On the left flank of a small show aircraft, behind its nose cowl, we want a short pointed fin with a flashing light at its tip that can be seen from the side. With x to the right as seen from in front, y aft and z up from the craft's datum, the skin there is a hollow waist: an arc of 120 mm radius about (−394,−915) at z = 2 that becomes one of 150 mm about (−390,−915) at z = 56, along a quarter ellipse. The arc ends at y = −908 at z = 2 and at y = −934 at z = 56; from there the skin runs on aft along straight tangents, which head 3.2° outward at z = 2 and 7.3° inward at z = 56. It has an 8 mm hole, square to the centre plane, at y = −905, z = 30; the light is a 5 mm LED with a 5.8 mm flange and two 1.2 mm leads, and two fins are needed a year.

The fin carries only itself and an LED, but its root has to fit a hollow, curved skin. Printing in PA12 gives that surface directly, and at two a year no mould would pay. It is painted with the skins.

The body is an ellipse of 54 × 20 mm halfway out and 14 × 10 mm at the tip, and stands about 63 mm proud. The root is cut to the skin's shape with 0.15 mm left for glue.

A 7.5 mm peg enters the 8 mm hole and sets the position, while the curved root stops the fin turning. A 4 mm bore runs from the tip through the peg for the leads. At the tip it opens to 6 mm, 1.5 mm deep, which seats the LED's flange.

CAD program (build123d, mm):

```python
"""Fin left."""

import functools
import math
from build123d import *

BOND = 0.15  # glue line
TOP = 56
LEAN = 1
NOSE_RING, SIDE_RING = (0, -1420), (726, 4)
RIM = [(*NOSE_RING, 440), (394, -915, -120), (372, -335, -66), (*SIDE_RING, 424), (1024, 482, 22), (0, 1250, -800)]
CROWN = [(*NOSE_RING, 375), (390, -915, -150), (338, -392, -165), (*SIDE_RING, 374), (965, 356, 20), (0, 1170, -800)]
UPPER = (RIM, CROWN, 2, TOP)
FIN_Y, FIN_Z, FIN_PEG = -905, 30, 8
FIN = [(255, -937, 27, 53, 15), (300, -917, 29, 27, 10), (332, FIN_Y, FIN_Z, 7, 5)]  # sections (x, y, z, half chord, half thickness)
CUT = Mode.SUBTRACT


def both(half):
    """The circles of a whole outline, anticlockwise, from those of its right half."""
    return half + [(-x, y, r) for x, y, r in reversed(half) if x]


def belt(circles, inset=0.0):
    """The closed outline of arcs and tangents round the circles, moved in by inset."""
    ways = [math.atan2(b[1] - a[1], b[0] - a[0]) - math.acos((a[2] - b[2]) / math.dist(a[:2], b[:2])) for a, b in zip(circles, circles[1:] + circles[:1])]
    on = lambda c, way: Vector(c[0] + (c[2] - inset) * math.cos(way), c[1] + (c[2] - inset) * math.sin(way))
    edges = []
    for k, c in enumerate(circles):
        turn = (ways[k] - ways[k - 1]) % math.tau - math.tau * (c[2] < 0)
        edges.append(Edge.make_three_point_arc(on(c, ways[k - 1]), on(c, ways[k - 1] + turn / 2), on(c, ways[k])))
        edges.append(Edge.make_line(on(c, ways[k]), on(circles[(k + 1) % len(circles)], ways[k])))
    return Wire(edges)


def flank(shell, share, wall):
    """A shell's flank is a quarter ellipse from rim (share 0) to flat (1): its circles there, the wall's inset and the height."""
    rim, flat, foot, top = shell
    up, lean, turn = math.copysign(1, top - foot), math.radians(LEAN), math.radians(LEAN + (90 - LEAN) * share)
    inward, rise = 1 - math.cos(turn) / math.cos(lean), (math.sin(turn) - math.sin(lean)) / (1 - math.sin(lean))
    return [tuple(a + (b - a) * inward for a, b in zip(p, q)) for p, q in zip(rim, flat)], wall * (1 - inward), foot + (top - up * wall - foot) * rise


def mound(shell, wall=0.0):
    """A shell's outer body; with wall, the room inside it."""
    return Solid.make_loft([belt(both(circles), inset).moved(Pos(0, 0, z)) for circles, inset, z in (flank(shell, k / 8, wall) for k in range(9))])


@functools.cache
def make_fin_right():
    root, tip = FIN[0][0], FIN[-1][0]
    with BuildPart() as fin:
        for x, y, z, chord, thick in FIN:
            with BuildSketch(Plane.YZ.offset(x)), Locations((y, z)):
                Ellipse(chord, thick)
        loft()
        add(mound(UPPER, -BOND), mode=CUT)
        with BuildSketch(Plane.YZ.offset(root + 3)), Locations((FIN_Y, FIN_Z)):
            Circle(FIN_PEG / 2 - 0.25)
        extrude(amount=20)
        with Locations(Location((tip, FIN_Y, FIN_Z), (0, 90, 0))):
            CounterBoreHole(2, 3, 1.5)  # the strobe's seat, and its lead's way
    return fin.part


part = make_fin_right()

with BuildPart() as left:
    add(part.mirror(Plane.YZ))

result = left.part
```
